The gearmotor turns this nut, and the nut draws a threaded rod up and down to work a gripper. Datum is the top face of the upper bearing, on the axis; up is positive.

- Two 688 ball bearings (8 × 16 × 5 mm, inner ring 10.6 mm across) from −10 to 0. They must not slide off below.
- Rod, M5 × 0.8, from below: its tip moves between −5.3 and +5.7.
- Motor shaft from above, 3 mm with a flat 2.5 mm across, its end at +9.5 and the motor's face at +19.5. A key can reach in from one side at +12.1.
- Space around it: 14.4 mm bore above and below the bearings; the motor's seat closes it at +16.9, and under it the heads of the motor's two screws, 3 to 6 mm from the axis, come down to +15.3. A sliding part comes up to −14.

It pulls 50 N and turns with 32 N mm at worst, at up to 200 rpm. Lubricant must be food-grade and last without refilling. 20 a year.

Rod, bearings and motor shaft all meet in this part, so they must share one axis. I turn it from brass, which runs well on a steel thread, and cut journal, thread and motor socket in one chucking.

The journal is 8.005 mm, a light press in the bearings. Above it a 10.4 mm shoulder sits on the inner ring only and takes the pull of the grip. Below, a circlip groove leaves room for a 1 mm spacer ring, so the circlip stays clear of the outer ring. The groove is 7.6 mm across and leaves 1.3 mm of wall over the thread.

The foot is at −13.5, just clear of the moving part. The thread runs 20.5 mm up from there to +7, beyond the rod's highest point, and the room above the tip holds grease. The socket is 3.02 mm. An M3 set screw at +12.1 bears on the shaft's flat, and its hole is tapped right through.

The part in build123d (millimetres):

```python
"""Drive nut. M5 nut and journal below, socket for the N20's shaft above. It is packed with PTFE grease for food plant (NSF H1). The datum, the upper bearing's top face, lies at z = 26.5 here."""

from build123d import *

LEAD_IN = 0.4  # chamfer of mouths and ends that go together
ROD_D, ROD_PITCH = 5, 0.8
BEARING_W = 5
BEARING_Z = 16.5
BEARING_TOP = BEARING_Z + 2 * BEARING_W
JOURNAL_D, SHOULDER_D = 8.005, 10.4  # k5 in the bearings; the shoulder takes the grip's pull
CLIP_GROOVE_D = 7.6
CLIP_GROOVE_W = 0.9
RING_T = 1
CLIP_Z = BEARING_Z - RING_T
NUT_FOOT, NUT_TOP = 13, 41.4
NUT_THREAD_L, NUT_CORE_L = 20.5, 22  # the room beyond the rod's tip holds grease
NUT_SOCKET = 3.02  # for the N20's shaft
SHAFT_SCREW_D = 3
SHAFT_SCREW_Z = 38.6

with BuildPart() as nut:
    with BuildSketch(Plane.XZ):
        Polygon((0, NUT_FOOT), (JOURNAL_D / 2 - LEAD_IN, NUT_FOOT), (JOURNAL_D / 2, NUT_FOOT + LEAD_IN), (JOURNAL_D / 2, CLIP_Z - CLIP_GROOVE_W),
                (CLIP_GROOVE_D / 2, CLIP_Z - CLIP_GROOVE_W), (CLIP_GROOVE_D / 2, CLIP_Z), (JOURNAL_D / 2, CLIP_Z),
                (JOURNAL_D / 2, BEARING_TOP), (SHOULDER_D / 2, BEARING_TOP), (SHOULDER_D / 2, NUT_TOP), (0, NUT_TOP), align=None)
    revolve(axis=Axis.Z)
    with Locations((0, 0, NUT_TOP)):
        CounterSinkHole(NUT_SOCKET / 2, NUT_SOCKET / 2 + LEAD_IN, NUT_TOP - NUT_FOOT, 90)
    with Locations(Location((0, 0, NUT_FOOT), (180, 0, 0))):
        Hole((ROD_D - ROD_PITCH) / 2, NUT_CORE_L)
        CounterSinkHole(ROD_D / 2, ROD_D / 2 + LEAD_IN, NUT_THREAD_L, 90)
    with Locations(Location((0, 0, SHAFT_SCREW_Z), (-90, 0, 0))):  # tapped right through: the set screw goes in on the side of the flat
        Hole(SHAFT_SCREW_D / 2)

result = nut.part
```
